- Top plate of a robot's body; a turning neck stands on it. Datum: the neck's axis; front is -y.
- Below: two posts, 20 x 40 mm, at (±55, 0), M5 threads at y ±10.
- Bearing housing below: 72 mm flange, M4 threads on a 61 mm circle at 45 degrees. Its 42 mm bearing must be kept from rising. The neck's sleeve turns in that bearing's 30 mm bore and comes up through the plate, where it is 33.4 mm.
- Gearmotor below: shaft at (0, 60), 12 mm boss, M3 threads every 60 degrees on a 31 mm circle about (0, 67). Its gear mesh needs adjusting.
- Collar spacers above: M4 at (±76, ±35). Home switch: M3 at (-39, ±11). Lead grommets: 20 mm holes at (±48, 48).
- A 6 mm post hangs from the neck at radius 53, in front; it must stop at 50 degrees each way.
- Room: 280 x 245 mm.
- Load: 20 N, 313 mm above.
- 1,000 a year.

The neighbours below meet this part in one plane and those above in another, so a flat plate does the job: 5 mm 6061-T6, laser-cut, with the small holes drilled in a jig. It is 172 x 160 mm, tapered where nothing is mounted.

The touch makes 20 N x 313 mm = 6.3 N m. The housing's flange ends at 36 mm and the posts begin at 45, so only 9 mm of plate between them is unsupported.

Some holes do a second job. The centre hole is 38.5 mm, so its rim covers the 42 mm bearing by 1.75 mm all round and keeps it down. The motor's screw holes are 4 mm for M3, which lets the motor shift by half a millimetre to set the mesh.

The neck's stop is a curved slot, 7.8 mm wide, at radius 53. Its end centres are 49 degrees from the front. The post's 0.9 mm of play adds the last degree.

The model, in FreeCAD:

```python
"""Shoulder plate."""

import math
import FreeCAD as App
import Part
from FreeCAD import Vector

SIDES = (1, -1)
CLEAR = {3: 3.4, 4: 4.5, 5: 5.5, 6: 6.6}  # clearance holes, ISO 273 medium
WIDE_CLEAR = {3: 4, 4: 5}  # wider holes, where a part must shift on its screws


def mirrored(*points):
    """Each point and its twin on the other side."""
    return [(side * p[0], *p[1:]) for p in points for side in SIDES]


def grid(dx, dy, centre=(0, 0)):
    """The four corners of a hole pattern."""
    return [(centre[0] + i * dx / 2, centre[1] + j * dy / 2) for j in SIDES for i in SIDES]


def circle(d, angles, centre=(0, 0)):
    """Places on a bolt circle."""
    return [(centre[0] + d / 2 * math.cos(math.radians(a)), centre[1] + d / 2 * math.sin(math.radians(a))) for a in angles]


LEAD_HOLE = 20
SPINE_X = 55
SLOT_Y = 10
SPINE_SCREWS = grid(2 * SPINE_X, 2 * SLOT_Y)
SHOULDER_T = 5
COLLAR_SCREWS = grid(152, 70)
SHOULDER_WAYS = mirrored((48, 48))
MODULE = 1
GEAR_TEETH = 90
PINION_TEETH = 30
YAW_STOP = 50
MOTOR_OFFSET = 7
MOTOR_PCD = 31
MOTOR_BOSS = (12, 6)
PINION_Y = MODULE * (GEAR_TEETH + PINION_TEETH) / 2
YAW_MOTOR_SCREWS = circle(MOTOR_PCD, (0, 60, 120, 180), (0, PINION_Y + MOTOR_OFFSET))
HOUSING_LIP_D = 38.5
HOUSING_SCREWS = circle(61, (45, 135, 225, 315))
STOP_POST_R = 53
STOP_NOSE = (6, 5)
MAGNET_R = 37
HOME_SCREWS = [(-MAGNET_R - 2, y) for y in (11, -11)]


def holes(points, d):
    """Cutters for round holes through the plate."""
    return [Part.makeCylinder(d / 2, SHOULDER_T + 2, Vector(x, y, -1)) for x, y in points]


def shape(points, t):
    """A plate through corners (u, v) or (u, v, radius)."""
    corners = [Vector(p[0], p[1], 0) for p in points]
    solid = Part.Face(Part.makePolygon(corners + corners[:1])).extrude(Vector(0, 0, t))
    for u, v, r in (p for p in points if len(p) > 2):
        middle = Vector(u, v, t / 2)
        solid = solid.makeFillet(r, [e for e in solid.Edges if e.CenterOfMass.distanceToPoint(middle) < 0.001])
    return solid


def polar(r, angle):
    """The vector of length r at an angle in degrees."""
    return Vector(r * math.cos(math.radians(angle)), r * math.sin(math.radians(angle)), 0)


def arc_slot(r, start, end, width):
    """Cutter for a round-ended slot along an arc about the origin."""
    inner, outer = r - width / 2, r + width / 2
    middle = (start + end) / 2
    wire = Part.Wire([
        Part.Arc(polar(outer, start), polar(outer, middle), polar(outer, end)).toShape(),
        Part.Arc(polar(outer, end), polar(r, end) + polar(width / 2, end + 90), polar(inner, end)).toShape(),
        Part.Arc(polar(inner, end), polar(inner, middle), polar(inner, start)).toShape(),
        Part.Arc(polar(inner, start), polar(r, start) + polar(width / 2, start - 90), polar(outer, start)).toShape(),
    ])
    wire.translate(Vector(0, 0, -1))
    return Part.Face(wire).extrude(Vector(0, 0, SHOULDER_T + 2))


plate = shape([(86, 45, 8), (30, 92, 12), (-30, 92, 12), (-86, 45, 8), (-86, -45, 8), (-40, -68, 20), (40, -68, 20), (86, -45, 8)], SHOULDER_T)
cutters = holes([(0, 0)], HOUSING_LIP_D)  # its rim keeps the upper bearing in
cutters += holes([(0, PINION_Y)], MOTOR_BOSS[0] + 1)
cutters += holes(SPINE_SCREWS, CLEAR[5])
cutters += holes(HOUSING_SCREWS + COLLAR_SCREWS, CLEAR[4])
cutters += holes(YAW_MOTOR_SCREWS, WIDE_CLEAR[3])  # the motor shifts to set the mesh
cutters += holes(HOME_SCREWS, 3)  # M3
cutters += holes(SHOULDER_WAYS, LEAD_HOLE)
cutters.append(arc_slot(STOP_POST_R, -90 - YAW_STOP + 1, -90 + YAW_STOP - 1, STOP_NOSE[0] + 1.8))

result = plate.cut(cutters)
Part.show(result)
```
